- Front of a submersible pump: screens chips from the intake, keeps fingers off the impeller and carries the flow dial.
- Datum: rotor axis; z forward from the case's seam.
- Case: 54 mm wide, from 27 mm below the axis to 47 mm above. Its outlet boss, 24.6 mm across, points up at z 7.
- Impeller cover: front face at z 17.8, eye 19 mm across. Four tabs, 6 mm wide, reach radius 23.9 mm, 50 degrees above and below horizontal on each side; their rear edges are at z 12.5.
- Dial: 44 mm across, two 90 degree shutters out to radius 18.2 mm, 80 degrees of travel. It turns on two snap legs, 13 mm across, over a 16 x 1.5 friction ring.
- The base plate's lugs end at z -0.2 and mustn't slide forward.
- Flow: 3.5 L/min, leaving by a 6 mm bore.
- Opens with a flat screwdriver.
- Cleaner up to 35 °C, with oil and grit.
- 20,000 a year.

Grit has to be cleared with household tools, so this housing is held by snap hooks alone. Four hooks catch the cover's tabs. Each is 10 mm long, 1.5 mm thick and bends 0.5 mm: 1.5 x 1.5 x 0.5 / 10² = 1.1% strain, which ABS takes. It is injection moulded, and a window in front of each hook lets the mould form it without a slide.

Liquid enters through six curved slots, 1.2 mm wide, in the floor of the dial's recess. They total about 104 mm², 3.7 times the 28 mm² of the outlet's bore, so they restrict the flow little. A ring behind the floor seats on the impeller cover, so liquid from the seam can't bypass the slots. The seam stays 0.2 mm open to let that ring touch first.

A hub, 16 mm outside, carries the dial and its friction ring. Two blocks on the floor stop the dial after 80 degrees. A tongue below the case blocks the base plate's lugs. Walls are 2 mm.

The model, in build123d:

```python
"""Front housing."""

from functools import cache
from math import cos, radians, sin, tan
from build123d import *

DRAFT = 0.6
PUMP_W = 54
PUMP_TOP = 47
PUMP_BOTTOM = -27
PUMP_R = 7
FRONT_Z = 30
CREASE_Y, CREASE_Z = 22, 7.5  # where the sloping face leaves the front and meets the top
OUTLET_Z = 7
OUTLET_TOP = 50
OUTLET_R = 12.3
BOSS_R = 13.8
CHAMBER_Z = 16
TAB_W = 6
COVER_T = 1.8
CATCH_R, CATCH_Z, CATCH_ANGLES = 23.9, 12.5, (50, 130, 230, 310)  # the front housing hooks under these tabs of the impeller cover
RAIL_X = 10
RECESS_R, RECESS_Z, RECESS_T, SEAM_GAP = 24.5, 24, 2, 0.2  # the gap lets the front housing seat on the impeller cover
HUB_R, HUB_OUT, HUB_Z, HOOK_Z, SHUTTER_R = 6.6, 8, 27, 18.8, (9.25, 18.2)  # the hub ends 0.1 under the dial, which closes the hub's bore
PORTS, PORT_W, PORT_END, DIAL_TURN = [(10.5, -41), (13, -20), (15.5, 0)], 1.2, 43, 80  # radius and first angle of the intake's screening slots; the longest never quite shuts
BASE_Y = -31.15


def turned(points):
    """A closed (r, z) outline revolved about z."""
    with BuildPart() as body:
        with BuildSketch(Plane.XZ):
            Polygon(*points, align=None)
        revolve(axis=Axis.Z)
    return body.part


def frustum(r0, z0, r1, z1):
    return turned([(0, z0), (r0, z0), (r1, z1), (0, z1)])


def polar(r, angle):
    return r * cos(radians(angle)), r * sin(radians(angle))


def sector(r0, r1, a0, a1, z0, z1, taper=0):
    """Part of a ring, from z0 to z1; taper draws it in toward z1."""
    with BuildPart() as body:
        with BuildSketch(Plane.XY.offset(z0)):
            Polygon((0, 0), polar(2 * r1, a0), polar(2 * r1, a1), align=None)
            Circle(r1, mode=Mode.INTERSECT)
            Circle(r0, mode=Mode.SUBTRACT)
        extrude(amount=z1 - z0, taper=taper)
    return body.part


def stack_of(rows):
    """A ruled loft through rectangles (z, x0, x1, y0, y1)."""
    with BuildPart() as body:
        for z, x0, x1, y0, y1 in rows:
            with BuildSketch(Plane.XY.offset(z)), Locations(((x0 + x1) / 2, (y0 + y1) / 2)):
                Rectangle(x1 - x0, y1 - y0)
        loft(ruled=True)
    return body.part


def ring(shape, angles):
    return [Rot(0, 0, a) * shape for a in angles]


def case(inset, z0, z1, taper=DRAFT):
    """The pump's outline, inset at z0 and drawn in by taper toward z1."""
    with BuildPart() as body:
        for z, less in ((z0, inset), (z1, inset + abs(z1 - z0) * tan(radians(taper)))):
            with BuildSketch(Plane.XY.offset(z)), Locations((0, (PUMP_TOP + PUMP_BOTTOM) / 2)):
                RectangleRounded(PUMP_W - 2 * less, PUMP_TOP - PUMP_BOTTOM - 2 * less, PUMP_R - less)
        loft(ruled=True)
    return body.part


OUTLET = Pos(0, 0, OUTLET_Z) * Rot(-90, 0, 0)  # its z is the pump's y


def outlet_fairing(rows):
    """Round toward the front and drafted back to the seam, through rows (y, radius)."""
    with BuildPart() as body:
        for y, r in rows:
            with BuildSketch(Plane.XZ.offset(-y)):
                with BuildLine():
                    ThreePointArc((r, OUTLET_Z), (0, OUTLET_Z + r), (-r, OUTLET_Z))
                    Polyline((-r, OUTLET_Z), (-r - 0.15, 0), (r + 0.15, 0), (r, OUTLET_Z))
                make_face()
        loft(ruled=True)
    return body.part


def front_body(inset):
    """The front housing's block with its sloping face, or the room inside it."""
    slope = Plane((0, CREASE_Y, FRONT_Z), x_dir=(1, 0, 0), z_dir=(0, FRONT_Z - CREASE_Z, PUMP_TOP - CREASE_Y))
    with BuildPart() as body:
        add(case(inset, SEAM_GAP, FRONT_Z - inset))
        split(bisect_by=slope.offset(-inset), keep=Keep.BOTTOM)
    return body.part


def outlet_notch():
    return outlet_fairing([(y, OUTLET_R + 0.2) for y in (CREASE_Y + 6, OUTLET_TOP)])


def snap_window():
    return stack_of([(z, CATCH_R - 1.8 - k, CATCH_R + 0.2, -TAB_W / 2 - 0.2 - k, TAB_W / 2 + 0.2 + k) for z, k in ((CATCH_Z - 0.5, 0), (RECESS_Z, 0.12))])


@cache
def make_front_housing():
    under, r, w = RECESS_Z - RECESS_T, CATCH_R, TAB_W / 2
    arm = stack_of([(CATCH_Z - 3, r + 0.3, r + 1.5, 0.15 - w, w - 0.15), (CATCH_Z - 0.5, r - 0.5, r + 1.53, 0.12 - w, w - 0.12),
                    (CATCH_Z + 0.1, r + 0.1, r + 1.54, 0.11 - w, w - 0.11), (under + 0.5, r + 0.2, r + 1.7, -w, w)])
    with BuildPart() as front:
        add(front_body(0))
        fillet(front.edges().filter_by(lambda e: e.bounding_box().min.Z > CREASE_Z - 1 and abs(e.center().X) + abs(e.center().Y - CREASE_Y) > 1), 0.8)
        add(OUTLET * frustum(BOSS_R + 0.1, CREASE_Y, BOSS_R, PUMP_TOP + 1) & case(0.05, OUTLET_Z, FRONT_Z))
        add(frustum(RECESS_R + 5, under - 2, RECESS_R + 2, FRONT_Z) & stack_of([(under - 2, -22, 22, CREASE_Y - 1, 40), (FRONT_Z, -22, 22, CREASE_Y - 1, 40)]))
        add(front_body(2) - frustum(RECESS_R + 1.6, under, RECESS_R + 1.9, FRONT_Z), mode=Mode.SUBTRACT)
        add(outlet_notch(), mode=Mode.SUBTRACT)
        add(frustum(RECESS_R - 0.1, RECESS_Z, RECESS_R, FRONT_Z), mode=Mode.SUBTRACT)
        add(turned([(0, HOOK_Z), (HUB_OUT - 0.02, HOOK_Z), (HUB_OUT + 0.02, under), (HUB_OUT + 0.02, RECESS_Z), (HUB_OUT - 0.02, HUB_Z), (0, HUB_Z)]))  # carries the dial and its friction ring
        add(turned([(17.7, CHAMBER_Z + COVER_T), (19.1, CHAMBER_Z + COVER_T), (19.2, under), (17.6, under)]))  # seats on the cover, so that the liquid must pass the ports
        add(ring(sector(13, SHUTTER_R[1], 135, 225 - DIAL_TURN, RECESS_Z, RECESS_Z + 2.5, 0.8), (0, 180)))  # the dial's stops
        for radius, start in PORTS:
            add(ring(sector(radius, radius + PORT_W, start, PORT_END, RECESS_Z, under, 1), (0, 180)), mode=Mode.SUBTRACT)
        add(turned([(0, HOOK_Z), (HUB_R + 0.03, HOOK_Z), (HUB_R, under), (HUB_R + 0.05, HUB_Z - 0.5), (HUB_R + 0.35, HUB_Z), (0, HUB_Z)]), mode=Mode.SUBTRACT)
        add(ring(snap_window() & frustum(30, under, 30, RECESS_Z), CATCH_ANGLES), mode=Mode.SUBTRACT)
        add(ring(arm, CATCH_ANGLES))
        add(stack_of([(z, -RAIL_X - 6, RAIL_X + 6, BASE_Y + 0.15, PUMP_BOTTOM + 1) for z in (SEAM_GAP, 2)]))  # keeps the base on its rails
    return front.part


result = make_front_housing()
```
